- 800 a year: eight in each robot's lift, one at each end of four guide rails.
- Job: stops a rail carriage before it runs off, by way of a rubber buffer stuck to the block.
- Datum: the rail's seat, a groove 20.1 mm wide and 1 mm deep in an aluminium tube.
- The rail is 15.5 mm high. The carriage's body reaches from 6 to 28 mm.
- The buffer is 20 mm wide and 10 mm high. It must lie just above the rail's end.
- An M8 thread, through 7 mm of aluminium, lies 10 mm beyond the rail's end. It may be tightened to 10 N m.
- The next tube's wall is 29 mm above the seat.
- Load, 21 mm above the seat and away from the rail: 2 kN in a normal run-in, 3.5 kN at the drive's peak.

A short piece of 20 mm bright square bar does this job. It fits the 20.1 mm groove, so the groove's sides keep it from turning on its single screw. S235 is strong enough, and zinc plating protects the bare steel.

The block is 26 mm high. The buffer then lies from 16 to 26 mm, just above the rail and fully against the carriage, with 3 mm left to the next tube.

A 9 mm hole takes the M8 screw. A 14 mm counterbore, 8.5 mm deep, sinks the head and leaves 17.5 mm under it, so a 25 mm screw fills the aluminium thread.

The weak point is tipping. The load acts at 21 mm, and the foot's edge is 10 mm from the screw. A normal run-in pulls 2 × 21 / 10 = 4.2 kN, less than the roughly 6 kN of preload. The drive's peak pulls 7.4 kN, so the foot can then lift slightly. That case needs a test.

The model, in CadQuery:

```python
"""Stop block."""

import cadquery as cq

CLEAR = {3: 3.4, 4: 4.5, 5: 5.5, 6: 6.6, 8: 9, 10: 11, 12: 13.5}
STOP_BLOCK = (20, 26)
STOP_SINK = 8.5

side, high = STOP_BLOCK
stop = (
    cq.Workplane("XY")
    .box(side, side, high, centered=(True, True, False))
    .faces(">Z")
    .workplane()
    .cboreHole(CLEAR[8], 14, STOP_SINK)
)

result = stop
```
